The router's bed stands on six box posts, in three pairs across the machine. Design the member that joins the two posts of a pair near the floor, so that the frame can't rack when the carriage brakes.

Heights are from the floor. The posts' inner faces are flat, 1,310 mm apart and 250 mm wide, and run from 20 to 520 mm. Braking puts up to 0.6 kN m of bending, in the vertical plane, into either end. A 6 mm cable crosses underneath with its centre at 80 mm, and vacuum hoses pass overhead, so stay below 340 mm. The posts close both ends of whatever you put there, and the finished frame goes through a stress-relief furnace. We need 600 a year.

This is a plain strut with some end bending, so I use S235 box tube, sawn square to 1,310 mm and welded to the posts.

The section is 120 x 100 x 5, with the 100 upright. Its modulus is 64 cm³, so 0.6 kN m gives 9 MPa. The size is there for stiffness, not strength. At 120 mm wide it leaves 65 mm of post face on each side for the weld.

It sits from 105 to 205 mm above the floor. That leaves 22 mm over the cable and keeps well under the hoses.

Welding shuts both ends. In the furnace the trapped air would build up pressure, so a 7 mm hole in the middle of the underside lets it out. There it collects no dust.

The part in CadQuery (millimetres):

```python
"""Tie."""

import cadquery as cq

POST_Y = (655, 775)
SILL_Z = (105, 205)
SILL_WALL = 5
TIE_W = 120


def hollow(w, h, wall, length):
    """A cold-formed box tube along y, centred on the origin."""
    outer = cq.Workplane("XY").box(w, length, h).edges("|Y").fillet(1.5 * wall)
    inner = (
        cq.Workplane("XY")
        .box(w - 2 * wall, length, h - 2 * wall)
        .edges("|Y")
        .fillet(0.5 * wall)
    )
    return outer.cut(inner)


def vent(tube, spot):
    """Lets the air out of a tube that is welded shut"""
    return tube.cut(cq.Workplane("XY", origin=spot).circle(7 / 2).extrude(10))


tie = hollow(TIE_W, SILL_Z[1] - SILL_Z[0], SILL_WALL, 2 * POST_Y[0])
tie = tie.translate((0, 0, sum(SILL_Z) / 2))
tie = vent(tie, (0, 0, SILL_Z[0]))

result = tie
```
